In a depth counter, a pulley carries this planet gear round the pulley's axis. It must turn an output gear once for every 529 turns of the pulley, in the same direction.
- Centre distance: 11.5 mm to both mating gears, which share the pulley's axis. Both have module 0.5 and 20° teeth.
- Fixed gear: 24 teeth, profile shift −0.25, from z = 5.1 to 7.7 mm.
- Output gear: 23 teeth, shift +0.25, from z = 1.4 to 3.6 mm, with a 9 mm hub above it up to 4.9 mm.
- It turns on the pulley's pin: 3.5 mm across up to z = 4.6, then 2.5 mm up to 7.2. A collar at z = 1.2 supports it; the housing's floor is at 7.7.
- It must not fit upside down.
- Output torque at most 22 N mm. Wet, ungreased. 12,000 a year.

With 23 teeth on the fixed gear's side and 22 on the output's, the output makes 1 − (24 × 22)/(23 × 23) = 1/529 of a turn per turn of the pulley. One small double gear does the whole reduction.

Unshifted, the two pairs would want centres of 11.75 and 11.25 mm. A shift of −0.25 on the upper row and +0.25 on the lower, the same as on their mating gears, brings both to 11.5 mm.

The rows meet at z = 4.6 mm. That keeps the lower one 0.5 mm below the fixed gear and the upper one 1 mm above the output's teeth. The bore is 3.65 mm, then 2.65 mm from z = 5.1, so upside down the gear can't slide home on the stepped pin.

It is moulded in acetal, which keeps its size in water and runs dry. The teeth see about 22 / 5.75 = 4 N, so strength isn't the issue.

CAD program (CadQuery, mm):

```python
"""Intermediate gear."""

from math import acos, cos, degrees, pi, radians, sin, tan
import cadquery as cq

PLAY = 0.2  # running and slip fits of moulded pieces
HEAD_HALF = 9.5
HEAD_WALL = 1.8
ROOM_HALF = HEAD_HALF - HEAD_WALL
PULLEY_TOP = 1.2
JOURNAL_PLAY = 0.15
MODULE, SHIFT, PRESSURE, DEDENDUM, BACKLASH = 0.5, 0.25, 20, 1.4, 0.06
UPPER_TEETH = 23
LOWER_TEETH = 22
ARBOR_D = 3.5
GEAR_Z = 4.6
GEAR_GAP = 0.5
ARBOR_TIP_D = 2.5  # arbor and bore are stepped, so that the intermediate gear goes on one way only


def polar(r, angle):
    return r * cos(radians(angle)), r * sin(radians(angle))


def post(d, z0, z1):
    """A round boss, pin or hole of diameter d at z0."""
    return cq.Workplane("XY", origin=(0, 0, z0)).circle(d / 2).extrude(z1 - z0)


def gear(teeth, shift, z0, z1):
    """Involute teeth from z0 to z1, the first on +x."""
    pitch, pressure = MODULE * teeth / 2, radians(PRESSURE)
    base, root, tip = pitch * cos(pressure), pitch + MODULE * (shift - DEDENDUM), pitch + MODULE * (shift + 1)
    middle = (2 * base + tip) / 3

    def involute(a):
        return tan(a) - a

    def half(r):
        return degrees(
            (pi / 2 + 2 * shift * tan(pressure) - BACKLASH / MODULE) / teeth
            + involute(pressure)
            - involute(acos(min(base / r, 1)))
        )

    def point(k, r, side):
        return polar(r, 360 * k / teeth + side * half(r))

    profile = cq.Workplane("XY", origin=(0, 0, z0)).moveTo(*point(0, root, -1))
    for k in range(teeth):
        if k:
            profile = profile.lineTo(*point(k, root, -1))
        profile = (
            profile.lineTo(*point(k, base, -1))
            .threePointArc(point(k, middle, -1), point(k, tip, -1))
            .lineTo(*point(k, tip, 1))
            .threePointArc(point(k, middle, 1), point(k, base, 1))
            .lineTo(*point(k, root, 1))
        )
    return profile.close().extrude(z1 - z0)


result = (
    gear(LOWER_TEETH, SHIFT, PULLEY_TOP + PLAY / 2, GEAR_Z)
    .union(gear(UPPER_TEETH, -SHIFT, GEAR_Z, ROOM_HALF - PLAY))
    .cut(post(ARBOR_D + JOURNAL_PLAY, PULLEY_TOP, GEAR_Z + GEAR_GAP))
    .cut(post(ARBOR_TIP_D + JOURNAL_PLAY, GEAR_Z, ROOM_HALF))
)
```
